A gauge movement with only 0.005 N·mm of spring torque at rest must carry a pointer that reads clearly on a white dial, whose mbar marks run from 16.6 to 19.6 mm radius, 1.6 mm apart, and whose inHg marks run inward from 15.5 to 12.5 mm. It sits on a hub with a 2.6 mm seat and a 4 mm front flange, its underside 2.0 mm above the dial and 3.1 mm behind the window. At rest it lies against a 1 mm stop pin, 16.2 mm along the pointer and with its axis 0.91 mm to the side of the centreline, and sudden venting can throw it against that pin; 100,000 a year are needed for upright gauges.

With so little torque available, weight and balance come first. The pointer is stamped from 0.3 mm aluminium and painted black to stand out on the dial. Its blade weighs 24 mm² x 0.3 x 0.00268 = 0.02 g, centred 8 mm out. Alone, it would pull 0.02 x 8 x 0.0098 = 0.0016 N·mm when level, almost a third of the spring's torque at rest. A fishtail, 5.4 mm wide over its rounded corners, balances most of that. It ends 9 mm behind the axis, so it never covers the inHg marks.

The blade is 19.4 mm long and crosses both scales. It narrows from 1.9 mm to 0.6 mm, and at the mbar arc it is 0.8 mm wide, half the space between marks. Where it meets the stop pin it is also 0.8 mm wide, which puts its centreline at the required rest position.

Round the 2.6 mm hole, a 5 mm eye supports the whole of the hub's flange.

CAD program (build123d, mm):

```python
"""Pointer."""

from build123d import *

POINTER_T, POINTER_L, POINTER_ROOT_W, POINTER_TIP_W, POINTER_EYE = 0.3, 19.4, 1.9, 0.6, 5
FISHTAIL_L, FISHTAIL_W, FISHTAIL_CROWN, FISHTAIL_CORNER, WAIST_X, WAIST_W = 9, 6.2, 0.5, 0.9, -2, 2.2
HUB_SEAT = 2.6

with BuildPart() as pointer:
    with BuildSketch() as outline:
        with BuildLine():
            blade = Polyline((POINTER_L, 0), (POINTER_L, POINTER_TIP_W / 2), (0, POINTER_ROOT_W / 2), (WAIST_X, WAIST_W / 2))
            flare = TangentArc(blade @ 1, (FISHTAIL_CROWN - FISHTAIL_L, FISHTAIL_W / 2), tangent=blade % 1)
            mirror(about=Plane.XZ)
            ThreePointArc(flare @ 1, (-FISHTAIL_L, 0), flare @ 1 - (0, FISHTAIL_W))
        make_face()
        fillet(outline.vertices().group_by(Axis.X)[0], FISHTAIL_CORNER)
        Circle(POINTER_EYE / 2)
    extrude(amount=POINTER_T)
    Hole(HUB_SEAT / 2)

result = pointer.part
```
